Behind each piezo stack in our flexure stages sits a small block that passes on the preload. Please design it; we use 900 a year.

In front it is glued to the stack's end face, 3 x 3 mm. Behind, on the same axis, a hardened steel ball of 2 mm diameter presses on it, backed by a fine screw. The force is 130 N at rest and up to 190 N with the stack at full voltage. It must reach the ceramic evenly, and the ball must neither wander off the axis nor dent its seat.

The bay is 3.7 mm across at its narrowest, with 4.5 mm of length behind the stack. The frame round it is steel, growing 10.8 ppm/K; the 10 mm stack hardly grows at all. The stage works from -20 to 80 °C, and the block should make up as much of that difference as it can.

Heat decides the material. Steel outgrows the 10 mm stack by about 108 nm/K. A 4 mm block of aluminium gives back 4 x (23.6 - 10.8) = 51 nm/K, nearly half, where a steel block would give nothing.

The alloy is 7075-T6, for strength under the ball. On a flat face a 2 mm ball at 190 N would press with over 3,000 MPa and sink in. A spherical socket of the ball's own radius, 0.4 deep and 1.6 across, spreads the force over 2.0 mm², or about 95 MPa. It also keeps the ball on the axis.

The block is a turned cylinder, 3.2 mm in diameter. That spans the stack's 3 mm sides, though not its corners, and leaves at least 0.25 mm on each side in the bay for centring. The socket is sunk with a ball mill.

The part in FreeCAD (millimetres):

```python
"""Preload block."""

import FreeCAD as App
import Part
from FreeCAD import Vector

STACK_L = 10
BLOCK_D, BLOCK_L, SOCKET_DEPTH, BALL_D = 3.2, 4, 0.4, 2  # warmed, the aluminium block makes up near half of what the steel outgrows the ceramic
BALL_AT = STACK_L + BLOCK_L - SOCKET_DEPTH + BALL_D / 2  # from the stack's front face

block = Part.makeCylinder(BLOCK_D / 2, BLOCK_L)
ball = Part.makeSphere(BALL_D / 2, Vector(0, 0, BALL_AT - STACK_L))
block = block.cut(ball)

result = block
Part.show(result)
```
